This part joins the tip of a manipulator's forearm to the drum of the tool swivel below it. The drum is 140 mm across, with six M8 threads on a 120 mm circle at 56, 90, 124, 236, 270 and 304° from the forearm's direction.

The drum's 68 mm bore holds two bearings whose upper face lies 3 mm below the drum's rim; their outer rings must be held down. A lock nut, 58 mm across, stands 11 mm above that face and turns. On top, a steel clamp with a foot 42 × 100 mm, its middle 12 mm back from the drum's axis along the forearm, is fixed for good, its body reaching 40 mm to each side; the foot's seat is 12 mm above the rim. The tool hangs with 1.05 kN. Yearly quantity 200.

The clamp on top is steel and stays for good, so the cap is S355 and is welded to it. It is round throughout and is turned in two chuckings.

The flange is 140 mm across and 12 mm thick, filling the height between rim and seat. Below it a 67.85 mm spigot centres the cap in the drum and presses on the bearings' outer rings. A spigot of 3 mm, only as long as the rings lie deep, could miss them: each bearing may be 0.12 mm under its nominal width, which would leave a gap of up to 0.24 mm. So the spigot is turned 4 mm long, which also covers an error of 0.3 mm in the depth of the drum's bore; once the clamp is welded on, it is faced to 0.05 mm more than the depth measured from the drum's rim to the upper ring, and its edges are chamfered again.

The nut needs room to turn: a recess of 61 mm leaves 1.5 mm around it and 1 mm above. It is turned 13 mm deep from the end of the 4 mm spigot, and so ends 9 mm above the drum's rim. That leaves a closed skin of 3 mm, which keeps dust out. Some 44 mm of each 100 mm weld seam lies over this skin, so the ends of the seams, on full thickness, have to carry the load.

The six 9 mm holes follow the drum's threads in two groups of three, where a screw head clears the clamp's body.

The part in build123d (millimetres):

```python
"""Swivel cap. z = 0 is the forearm's axis, 46 mm above the drum's rim; x runs along the forearm, and the drum's axis is x = y = 0."""

from collections import namedtuple
from math import cos, radians, sin, tan
from build123d import *

LEAD = 0.5  # lead-in chamfer on turned edges
CLEAR = {4: 4.5, 5: 5.5, 6: 6.6, 8: 9, 10: 11, 12: 13.5, 16: 17.5}
Bearing = namedtuple("Bearing", "bore od wide tight", defaults=(0.02,))  # tight in its housing: more where a nut sets its play
COLLAR_FLAT = 34
SWIVEL, SWIVEL_PCD, SWIVEL_Z, SWIVEL_BEARING, SWIVEL_NUT = 140, 120, (-46, -83), Bearing(40, 68, 15, 0.03), Bearing(40, 58, 11)  # 7008
X, Y, Z = Vector(1, 0, 0), Vector(0, 1, 0), Vector(0, 0, 1)


def polar(r, angle):
    return r * cos(radians(angle)), r * sin(radians(angle))


def at(x=0, y=0, z=0, axis=Z, along=None):
    """A place whose own z points along axis, and whose own x along the second vector."""
    return Plane((x, y, z), x_dir=along or (Y if abs(axis.X) > 0.9 else X), z_dir=axis).location


Bore = namedtuple("Bore", "at along d depth thread pitch sink reamed blind", defaults=(0, 0, 0, False, False))


def plain(x, y, z, d, depth, along=-Z, **more):
    return Bore(Vector(x, y, z), along, d, depth, **more)


def drill(holes):
    """Holes in the part under way. A blind one ends in the drill's point, two pitches under its thread."""
    for h in holes:
        r, mouth = h.d / 2, 0 if h.blind and not h.thread else 1
        wide = (h.thread or h.d) / 2
        side = [(0, -mouth), (wide, -mouth)] if not h.sink else [(0, 0), (h.sink / 2, 0), (r, h.sink / 2 - r)]
        if h.blind:
            floor = h.depth + 2 * h.pitch
            side += [(wide, h.depth)] + ([(r, h.depth), (r, floor)] if h.thread else []) + [(0, floor + r / tan(radians(59)))]
        else:
            side += [(wide, h.depth), (0, h.depth)]
        with BuildSketch(Plane(at(*h.at, h.along)) * Plane.XZ.location) as section:
            Polygon(*side[::-1], align=None)
        revolve(section.sketch, Axis(h.at, h.along), mode=Mode.SUBTRACT)


def spin(points, mode=Mode.ADD):
    with BuildSketch(Plane.XZ) as section:
        Polygon(*points, align=None)
    revolve(section.sketch, Axis.Z, mode=mode)


Round = namedtuple("Round", "start outside inside holes", defaults=((), ()))


def profile(start, steps, way):
    """The (radius, z) line of an outside (way 1) or a bore (way -1), with a lead-in on each edge that stands out."""
    points, z = [], start
    for k, (d, end) in enumerate(steps):
        before, after = (steps[i][0] if 0 <= i < len(steps) else d - 9 * way for i in (k - 1, k + 1))
        lead = min(LEAD, (end - z) / 4) * bool(d)
        points += [(d / 2 - way * lead, z), (d / 2, z + lead)] if lead and (d - before) * way > 2 * lead else [(d / 2, z)]
        points += [(d / 2, end - lead), (d / 2 - way * lead, end)] if lead and (d - after) * way > 2 * lead else [(d / 2, end)]
        z = end
    return points


def turn(piece):
    spin(profile(piece.start, piece.outside, 1) + profile(piece.start, piece.inside or [(0, piece.outside[-1][1])], -1)[::-1])
    drill(piece.holes)


SWIVEL_SCREWS = [polar(SWIVEL_PCD / 2, a) for a in (56, 90, 124, 236, 270, 304)]
SWIVEL_RACE = SWIVEL_Z[0] - 3, SWIVEL_Z[0] - 3 - 2 * SWIVEL_BEARING.wide  # top and bottom of the pair of bearings
SWIVEL_SPIGOT = 4  # as turned; faced to suit the bearings' measured depth once the clamp is welded on
SWIVEL_CAP = Round(SWIVEL_Z[0] - SWIVEL_SPIGOT, [(SWIVEL_BEARING.od - 0.15, SWIVEL_Z[0]), (SWIVEL, -COLLAR_FLAT)],
                   [(61, SWIVEL_RACE[0] + SWIVEL_NUT.wide + 1), (0, -COLLAR_FLAT)],
                   [plain(x, y, -COLLAR_FLAT, CLEAR[8], -COLLAR_FLAT - SWIVEL_Z[0]) for x, y in SWIVEL_SCREWS])

with BuildPart() as piece:
    turn(SWIVEL_CAP)

result = piece.part
```
